- Hangs an air cylinder from a plate overhead, so that it can swing. Datum: centre of the pivot pin, with y along the pin.
- Plate: flat underside 66 mm above the datum, with M8 threads at x 7.5 and 42.5, y ±24.
- Bearing in this part: spherical plain bearing, outer ring 32 mm across and 15 wide, ball 21 wide. It is centred on the datum and mustn't move along the pin.
- The cylinder's fork reaches round the bearing from below. It is 27.1 mm wide inside, its ears have a 16 mm radius about the pin, and its floor is 22.5 mm under the datum.
- The fork swings 25 degrees about the pin and leans 14 degrees to each side across it.
- Load 450 N up and down, 200,000 cycles. Clean indoor air.
- Four a year.

At four a year this is milled from 6061-T6 bar, from both sides. A 12 mm base, 50 x 66 mm, takes the four screws, and one lug 17 mm thick runs down to the bearing.

The fork's lean sets the lug's size. With an eye radius of 21 mm, at 14 degrees the lug's lower edge would dip to 21 cos 14° + 8.5 sin 14° = 22.43 mm, only 0.07 mm above the fork's floor at 22.5. Milling tolerance and the play in pin and bearing can use that up, so that the lug may touch at full lean. The eye's radius is therefore 20 mm: the edge dips to 20 cos 14° + 8.5 sin 14° = 21.46 mm, which leaves 1.04 mm. A 1 mm chamfer on the larger eye would leave only 0.3 mm, and is one more cut on each side.

The seat is bored to 31.97 mm for a press fit, within N7, the usual fit for such a bearing in light alloy, and stops 1 mm short of the far face. The 30 mm hole beyond leaves a shoulder that the ring is pressed against, which centres it in the lug. A seat of 31.94 mm would be too tight: a press of 0.06 mm closes the thin ring by about 0.02 mm, which can bind the ball. About 4 mm of wall stays round the ring, so 450 N means only some 4 MPa.

CAD program (build123d, mm):

```python
"""Clevis foot."""

from math import radians, tan
from build123d import *

Y = Vector(0, 1, 0)
Z = Vector(0, 0, 1)
LEAD_IN = 0.5
FOOT_HIGH, FOOT_BASE_T, FOOT_BASE_L, FOOT_BASE_W, FOOT_LUG_T, FOOT_EYE_R = 66, 12, 50, 66, 17, 20  # the eye stays 1 off the fork's floor at full lean
FOOT_SCREWS = [(x, y) for x in (7.5, 42.5) for y in (-24, 24)]
EYE_D = 32
EYE_RING_W = 15
EYE_SEAT, EYE_SHOULDER = EYE_D - 0.03, 30  # within N7; the ring is pressed against a shoulder


def hole(at, along, d, depth, **more):
    """A drilled hole; depth runs to the end of its full diameter."""
    return dict(at=list(Vector(at)), along=list(Vector(along)), d=d, depth=depth, **more)


def drill(holes):
    """Cuts a list of holes in the part that is being built."""
    for h in holes:
        r, depth = h.get("ream", h["d"]) / 2, h["depth"]
        wall = [(r, 0)]
        if "tap" in h:
            wall = [(h["tap"] / 2, 0), (h["tap"] / 2, h["tap_depth"]), (r, h["tap_depth"])]
        if "countersink" in h:
            wall = [(h["countersink"] / 2, 0), (r, h["countersink"] / 2 - r)]
        point = 0 if h.get("flat") else h["d"] / 2 * tan(radians(31))
        plane = Plane(h["at"], z_dir=h["along"])
        corners = [plane.from_local_coords((u, 0, v)) for u, v in dict.fromkeys([(0, 0), *wall, (r, depth), (h["d"] / 2, depth), (0, depth + point)])]
        add(Solid.revolve(Face(Wire.make_polygon(corners)), 360, Axis(h["at"], h["along"])), mode=Mode.SUBTRACT)


def block(x, y, z, mode=Mode.ADD):
    """A box between the limits x, y and z in the part that is being built."""
    with Locations((sum(x) / 2, sum(y) / 2, sum(z) / 2)):
        Box(x[1] - x[0], y[1] - y[0], z[1] - z[0], mode=mode)


def peg(at, along, d, length, mode=Mode.ADD):
    add(Solid.make_cylinder(d / 2, length, Plane(at, z_dir=along)), mode=mode)


def pm(size):
    return -size / 2, size / 2


def tangent_outline(left, right, r):
    """A lug: two flanks from the points left and right to a round end of radius r about the origin, as a sketch."""
    touch = []
    for p, way in ((Vector(left), -1), (Vector(right), 1)):
        along = (p.length ** 2 - r * r) ** 0.5
        touch.append(p * (r * r / p.length ** 2) + Z.cross(p) * (way * r * along / p.length ** 2))
    with BuildSketch() as lug:
        Circle(r)
        Polygon(left, right, tuple(touch[1])[:2], tuple(touch[0])[:2], align=None)
    return lug.sketch


def foot_lug():
    under = FOOT_HIGH - FOOT_BASE_T
    eye = tangent_outline((FOOT_BASE_L, under), (0, under), FOOT_EYE_R)
    with BuildSketch() as lug:
        add(eye)
        with Locations((0, under)):
            Rectangle(FOOT_BASE_L, FOOT_BASE_T, align=Align.MIN)
        fillet(lug.vertices().sort_by_distance((0, under, 0))[0], 10)
    return lug.sketch


FOOT_HOLES = [hole((x, y, FOOT_HIGH), -Z, 9, FOOT_BASE_T) for x, y in FOOT_SCREWS]

lug = Plane.XZ * foot_lug()
with BuildPart() as part:
    block((0, FOOT_BASE_L), pm(FOOT_BASE_W), (FOOT_HIGH - FOOT_BASE_T, FOOT_HIGH))
    extrude(lug, FOOT_LUG_T / 2, both=True)
    peg((0, -FOOT_LUG_T / 2, 0), Y, EYE_SHOULDER, FOOT_LUG_T, Mode.SUBTRACT)
    drill([*FOOT_HOLES, hole((0, -FOOT_LUG_T / 2, 0), Y, EYE_SEAT, (FOOT_LUG_T + EYE_RING_W) / 2, flat=True, countersink=EYE_SEAT + 2 * LEAD_IN)])

result = part.part
```
